Each tooth of a twelve-tooth motor stator carries its own coil. The bobbin shapes the coil's ends, insulates them from the steel and holds the wire's two terminals. Take x outward from the motor's axis, y across the tooth and z along the axis from the stack's middle.

- Tooth: 4.2 mm wide; stack 41 mm high, ±0.25 mm. The bobbin slides on from outside and, within the stack's height, fits between x = 15.1 and the yoke's flat at 24.8.
- Coil: 62 turns of self-bonding wire, 0.6 mm over the enamel, wound round the bobbin and film while a mandrel holds them, and bonded there. Separate film 0.19 mm thick covers the tooth's flanks and the yoke's flat on either side of the tooth.
- The next coils begin at planes 15 degrees either side of the tooth.
- Terminals: two 0.6 mm pins, 6.5 mm long, at x = 25.5, y = ±2.1. They pass through a 1.2 mm circuit board, whose underside must rest at z = 26.7.
- Winding at 105 °C; 1500 V test to the steel.
- 720,000 a year.

The slot beside the tooth is only about 2 mm wide at its inner end, so a moulded wall there would cost turns. I leave both flanks open for the film and mould only what the coil's ends need.

A 0.8 mm cheek stops the coil at the inner end and joins two formers, one over each end of the stack. The formers are 4.3 mm wide and 1.1 mm thick, with edges rounded to 0.7 mm for the wire. The opening is 41.8 mm high, so the tallest stack still enters.

On one end a post 6.4 mm wide stands over the yoke. The pins are moulded 2.8 mm deep into it and rise 0.5 mm above the board. A narrower rib between them reaches z = 26.7 and carries the board, leaving room to wrap wire round each pin.

PBT with 30% glass, flame-rated V0, is stiff at 105 °C and flows into these thin sections.

CAD program (CadQuery, mm):

```python
"""Bobbin. Lies along x about the middle of its tooth: a cheek, a former over each end of the stack, and the post. Its flanks are open, for the liners."""

import math
import cadquery as cq

TEETH = 12
SHEET_T = 0.5
SHEETS = 82
TOOTH_W = 4.2
TOOTH_ROOT = 15.1
YOKE_IN = 24.8
BOBBIN_PLAY, STACK_PLAY, CHEEK, CHEEK_END, FORMER_END, FORMER_R = 0.1, 0.8, 0.8, 3.8, 1.5, 0.7
POST_T, POST_W, POST_END, REST_W, REST_END = 1.6, 6.4, 4.2, 1.6, 6.2  # holds a coil's pins, and the wiring board rests on it
COIL_PIN_D = 0.6
COIL_PIN_Y = 2.1
COIL_PIN_FOOT = 1.4
COIL_PIN_END = 7.9
PHASE_GAP = 0.05
STACK = SHEETS * SHEET_T
PITCH = 360 / TEETH
BOBBIN_OUT = YOKE_IN - BOBBIN_PLAY
COIL_PAD = (BOBBIN_OUT + POST_T / 2, COIL_PIN_Y)


def lean(depth, draft):
    return depth * math.tan(math.radians(draft))


FORMER_W, FORMER_L = TOOTH_W + BOBBIN_PLAY, STACK + 2 * FORMER_END
LINER_IN = TOOTH_ROOT + CHEEK


def slot_side(x):
    """How far a pole reaches from its tooth's middle at this distance from the axis."""
    return lean(x, PITCH / 2) - PHASE_GAP / math.cos(math.radians(PITCH / 2))


def bobbin_window():
    flare = 2 * lean(CHEEK, 5)
    return (
        cq.Workplane("YZ", origin=(TOOTH_ROOT, 0, 0))
        .rect(FORMER_W + flare, STACK + STACK_PLAY + flare)
        .extrude(CHEEK, taper=5)
    )


def coil_pins():
    return (
        cq.Workplane("XY", origin=(0, 0, STACK / 2 + COIL_PIN_FOOT))
        .pushPoints([(COIL_PAD[0], side * COIL_PAD[1]) for side in (-1, 1)])
        .circle(COIL_PIN_D / 2)
        .extrude(COIL_PIN_END - COIL_PIN_FOOT)
        .edges("%CIRCLE")
        .chamfer(0.2)
    )


post, root = (BOBBIN_OUT, BOBBIN_OUT + POST_T), (STACK + STACK_PLAY) / 2
plates = [((TOOTH_ROOT, LINER_IN), (-STACK / 2 - CHEEK_END, STACK / 2 + CHEEK_END), 2 * slot_side(TOOTH_ROOT)),
          (post, (root, STACK / 2 + POST_END), POST_W), (post, (root, STACK / 2 + REST_END), REST_W)]

bobbin = (
    cq.Workplane("YZ", origin=(TOOTH_ROOT + CHEEK / 2, 0, 0))
    .rect(FORMER_W, FORMER_L)
    .extrude(BOBBIN_OUT - TOOTH_ROOT - CHEEK / 2)
    .edges("|X")
    .fillet(FORMER_R)
    .cut(cq.Workplane("XY").box(2 * BOBBIN_OUT, FORMER_W, 2 * root))
)
for (x0, x1), (z0, z1), width in plates:
    plate = cq.Workplane("XY").box(x1 - x0, width, z1 - z0, centered=(False, True, False))
    bobbin = bobbin.union(plate.translate((x0, 0, z0)))

result = bobbin.cut(bobbin_window()).cut(coil_pins())
```
